A robot's turret turns above a fixed round shroud, and the open top of that shroud has to be covered by something that turns with the turret, 400 a year, in splashes and mist. Measured from the turning axis, the turret's deck and its rib: the deck's underside is 294 mm across and has six M5 threads on a 280 mm circle, the first 15° from the rib; below it the neck is 260 mm across, and the rib, 22 mm wide with 11 mm root fillets and 3 mm rounds at its tip, reaches 145.5 mm out; the shroud's edge, 364 mm across, lies 11 mm below the deck. A 14 mm hexagon key must still reach the fixed screws underneath, 158.4 mm from the axis, and a zero mark has to show 90° clockwise from the rib, over the shroud's seam. At 60° anticlockwise from the rib, the turret's cover hangs out past the shroud's edge, its foot 11 mm above the deck's underside; it comes off for the key.

A flat ring does the job, laser-cut from 5052 aluminium and painted. At 8 mm thick it leaves 3 mm above the shroud. It is 366 mm across, so it covers the shroud's edge by 1 mm all round, except at the zero mark, which bares 1 mm of it. The thickness also keeps the 36 mm that overhangs the deck stiff.

The opening follows the neck and its rib with 1 mm of play, so the ring goes on from below. Six 5.5 mm holes match the deck.

A 14 mm key is 16.2 mm across its corners. One 20 mm hole at 158.4 mm lets it through, just outside the deck's edge. Turning the turret brings that one hole over each fixed screw. It is 60° anticlockwise from the rib, under the turret's cover. Left open, it lets in splashes that run under the cover's foot, so a rubber stopper is pushed in from above once the screws are tight, and pulled out for the key. It tapers from 22 mm across to 17 over a length of 25 mm, so it jams in the hole with 10 mm standing above the ring, 1 mm lower than the cover's foot, and 7 mm hanging below, well inside the shroud's edge. The deck's edge is 11.4 mm from the hole's centre, so even the stopper's head, 11 mm in radius, clears it. The zero mark is a V-notch in the rim, 2 mm deep, cut in the same pass as the outline.

CAD program (CadQuery, mm):

```python
"""Turntable rim. z = 0 is its underside, 8 mm below the deck's; the turning axis is z, and the rib points along +x."""

import math
import cadquery as cq

J1_POSE = -15
CLEAR_M5 = 5.5


def polar(radius, angle):
    return radius * math.cos(math.radians(angle)), radius * math.sin(math.radians(angle))


BASE_BOLT = (112, 112)
SKIRT = 260
SKIRT_GAP = 1
RIM = 366
RIM_LEVELS = (516, 524)
J1_DOG = (145.5, 22)
RIM_ACCESS, RIM_NOTCH = polar(math.hypot(*BASE_BOLT), 45 - J1_POSE), 2  # a tapered rubber stopper closes the access hole

thickness = RIM_LEVELS[1] - RIM_LEVELS[0]

# The skirt and its dog, with the gap all round
dog = cq.Workplane("XY").box(
    J1_DOG[0] + SKIRT_GAP, J1_DOG[1] + 2 * SKIRT_GAP, thickness, centered=(False, True, False)
)
opening = (
    cq.Workplane("XY")
    .circle(SKIRT / 2 + SKIRT_GAP)
    .extrude(thickness)
    .union(dog)
)
opening = opening.edges("|Z").edges("<X").fillet(11 - SKIRT_GAP)
opening = opening.edges("|Z and >X").fillet(3 + SKIRT_GAP)

notch = (
    cq.Workplane("XY")
    .polyline([
        (0, RIM_NOTCH - RIM / 2),
        (-2 * RIM_NOTCH, -RIM_NOTCH - RIM / 2),
        (2 * RIM_NOTCH, -RIM_NOTCH - RIM / 2),
    ])
    .close()
    .extrude(thickness)
)

bolt_holes = cq.Workplane("XY").polarArray(140, 15, 360, 6).circle(CLEAR_M5 / 2).extrude(thickness)
access_hole = cq.Workplane("XY").center(*RIM_ACCESS).circle(20 / 2).extrude(thickness)

result = (
    cq.Workplane("XY")
    .circle(RIM / 2)
    .extrude(thickness)
    .cut(opening)
    .cut(notch)
    .cut(bolt_holes)
    .cut(access_hole)
)
```
